Five pluggable modules slide in side by side on a switch board. This part closes their ports below and lies flat on the board. Origin: mouth y=0, board z=0, row centre x=0 (mm).
- Running face at z=0.25; connectors stand from y=45 rearward.
- Side walls, 0.25 thick, outer faces x=±47.63. Lower edge z=0.25 to y=9.2, 0.5 to 43.7, then 0. Catches 1.2 wide stand out 0.3 at y=20.8, 36.7, ledge z=2.8.
- Wall feet reach the board at y=9.2 to 14.8, and over 2.4 about y=20.6, 27.6, 34.6 and 41.6. Four 0.25 dividers at x=±9.5, ±28.5 have the same feet, plus 2.6 long keys at y=3.6 and 38.1.
- Spring tips, 1.2 wide, dip in at y=7.6, six a port, 3 apart.
- Outside the walls, leave free everything ahead of y=10, and latch openings above z=1.75 up to y=18.9.
- Fitted from below in one straight push. Yearly need: 100,000.

The running face sets the thickness: 0.25 strip lying on the board. I take stainless ordered as 301 half-hard, which needs no plating. It is stamped in a progressive die.

The plate ends at y = 44.5, which leaves 0.5 to the connectors. At the front it reaches out under the side walls' lower edges, where it can be welded to them. From y = 10.7 a flange rises outside each wall. It is 1.6 high beside the latch openings and 4.2 high behind them, where two windows drop over the catches with about 0.1 of play above the ledge. The flange's top flares out 0.2 to lead the walls in.

Every foot has a slot or notch 0.4 longer than itself, and the dividers' slots are 0.55 wide, so many feet can enter in one push. The key slots are I-shaped: the waist guides the key, and the wider ends keep its corners free. Tip slots are 1.6 x 1.1.

The model, in CadQuery:

```python
"""Floor."""

import math

import cadquery as cq

T, BEND_R, CORNER_R = 0.25, 0.25, 0.15  # strip, inside radius of its folds, radius of punched corners
PORTS = 5
PITCH = 19
SLIT = 0.4  # relief beside a bend
PLAY = 0.1  # of a tab in its slot
WALL_X = PORTS * PITCH / 2
PORT_XS = [(i - (PORTS - 1) / 2) * PITCH for i in range(PORTS)]
DIVIDER_XS = [x + PITCH / 2 for x in PORT_XS[:-1]]
STOP_Y = 47.9
FLAP_TIP = STOP_Y - 29.9  # QSFP: flap tip to stop
FLAP_END = 18.9
FLAP_ROOT = FLAP_TIP - 8
SHOULDER_W = 2.4
PIN_YS = [13.6 + 7 * i for i in range(5)]
SHOULDER_Y = FLAP_ROOT - 0.8
SHOULDERS = [(SHOULDER_Y if y < FLAP_END else y - SHOULDER_W / 2, y + SHOULDER_W / 2) for y in PIN_YS]
FLOOR_L = STOP_Y - 2.9 - 0.5  # ends 0.5 short of the host's QSFP connectors, which begin 2.9 before the stop
FLANGE_X, FLANGE_Y, FLANGE_STEP, FLANGE_END, FLANGE_LOW, FLANGE_H = WALL_X + T, 10.7, 19.1, 43.6, 1.6, 4.2
FLARE_Z, FLARE = 3.6, 0.2  # the flanges' tops lead the side walls in
NOTCH_X, NOTCH_Z = WALL_X - SLIT, 0.7  # where the side walls' pins pass through the folds
CATCH_YS = (20.8, 36.7)
CATCH_TIP = 2.8
CATCH_WINDOW = (1.9, 1.7)
KEY_L = 2.6
KEY_RELIEF = (0.8, 0.4)
KEY_PLAY = 0.15  # of a divider's key along its slot
NOSE_KEY_Y, TAIL_KEY_Y = 3.6, sum(PIN_YS[-2:]) / 2  # one ties the mouth to roof and floor, the other holds the floor's rear
FLOOR_KEY_YS = (NOSE_KEY_Y, TAIL_KEY_Y)
TONGUE_SLOT = (1.6, 1.1)
TONGUE_SLOT_Y = 7.6
FINGERS = 6
FINGER_PITCH = 3
FINGER_XS = [x + (i - (FINGERS - 1) / 2) * FINGER_PITCH for x in PORT_XS for i in range(FINGERS)]


def outline(plane, corners, length):
    """A prism through corners (u, v) or (u, v, radius)."""
    body = cq.Workplane(plane).polyline([c[:2] for c in corners]).close().extrude(length)
    for u, v, radius in [c for c in corners if c[2:]]:
        middle = body.plane.toWorldCoords((u, v, length / 2)).toTuple()
        body = body.edges(cq.NearestToPointSelector(middle)).fillet(radius)
    return body


def slots(points, size):
    """Punches for rectangular slots in the plate."""
    return cq.Workplane("XY").pushPoints(points).rect(*size).extrude(T).edges("|Z").fillet(CORNER_R)


NOSE_X, NOSE_Y = WALL_X + T / 2, SHOULDER_Y - 2 * PLAY  # the floor's nose lies under the side walls
FLARE_ANGLE = math.atan2(FLARE, FLANGE_H - FLARE_Z)
MITRE = T / 2 * math.tan(FLARE_ANGLE / 2)
TIP_X, TIP_Z = T / 2 * math.cos(FLARE_ANGLE), T / 2 * math.sin(FLARE_ANGLE)  # half the strip's end, square to the flare
FLANGE_SECTION = [
    (NOTCH_X, 0),
    (FLANGE_X + T / 2, 0, BEND_R + T),
    (FLANGE_X + T / 2, FLARE_Z - MITRE, BEND_R),
    (FLANGE_X + FLARE + TIP_X, FLANGE_H - TIP_Z),
    (FLANGE_X + FLARE - TIP_X, FLANGE_H + TIP_Z),
    (FLANGE_X - T / 2, FLARE_Z + MITRE, BEND_R + T),
    (FLANGE_X - T / 2, T, BEND_R),
    (NOTCH_X, T),
]
FLANGE_EDGE = [(FLANGE_Y, FLANGE_LOW, 0.4), (FLANGE_STEP, FLANGE_LOW, CORNER_R), (FLANGE_STEP, FLANGE_H, 0.4), (FLANGE_END, FLANGE_H, 0.4)]
FLANGE_WINDOWS = [(y, CATCH_TIP + PLAY - CATCH_WINDOW[1] / 2) for y in CATCH_YS]
NOTCHES = [((a + b) / 2, b - a + 4 * PLAY) for a, b in SHOULDERS]  # middle and length of the room for each pin's shoulder

# folds and flanges
flange = outline("XZ", FLANGE_SECTION, -FLANGE_END)
flange = flange.intersect(outline("YZ", [(FLANGE_Y, 0), *FLANGE_EDGE, (FLANGE_END, 0)], 2 * WALL_X))
flange = flange.cut(
    cq.Workplane("YZ").pushPoints(FLANGE_WINDOWS).rect(*CATCH_WINDOW).extrude(2 * WALL_X).edges("|X").fillet(CORNER_R)
)
# notches for the side walls' pins
for y, length in NOTCHES:
    flange = flange.cut(cq.Workplane("YZ").center(y, 0).rect(length, 2 * NOTCH_Z).extrude(2 * WALL_X))

# plate
plate = (
    cq.Workplane("XY")
    .box(2 * NOTCH_X, FLOOR_L, T, centered=(True, False, False))
    .union(cq.Workplane("XY").box(2 * NOSE_X, NOSE_Y, T, centered=(True, False, False)))
    .cut(slots([(x, TONGUE_SLOT_Y) for x in FINGER_XS], TONGUE_SLOT))
)
for y, length in NOTCHES:
    plate = plate.cut(slots([(x, y) for x in DIVIDER_XS], (T + 3 * PLAY, length)))

# each key's slot is an I, whose bars leave the corners of the key free
BAR_Y = (KEY_L + KEY_PLAY - KEY_RELIEF[1]) / 2
KEYS = [(x, y) for x in DIVIDER_XS for y in FLOOR_KEY_YS]
plate = plate.cut(slots([(x, y + way * BAR_Y) for x, y in KEYS for way in (-1, 1)], KEY_RELIEF))
plate = plate.cut(cq.Workplane("XY").pushPoints(KEYS).rect(T + PLAY, 2 * BAR_Y).extrude(T))

result = plate.union(flange).union(flange.mirror("YZ"))
```
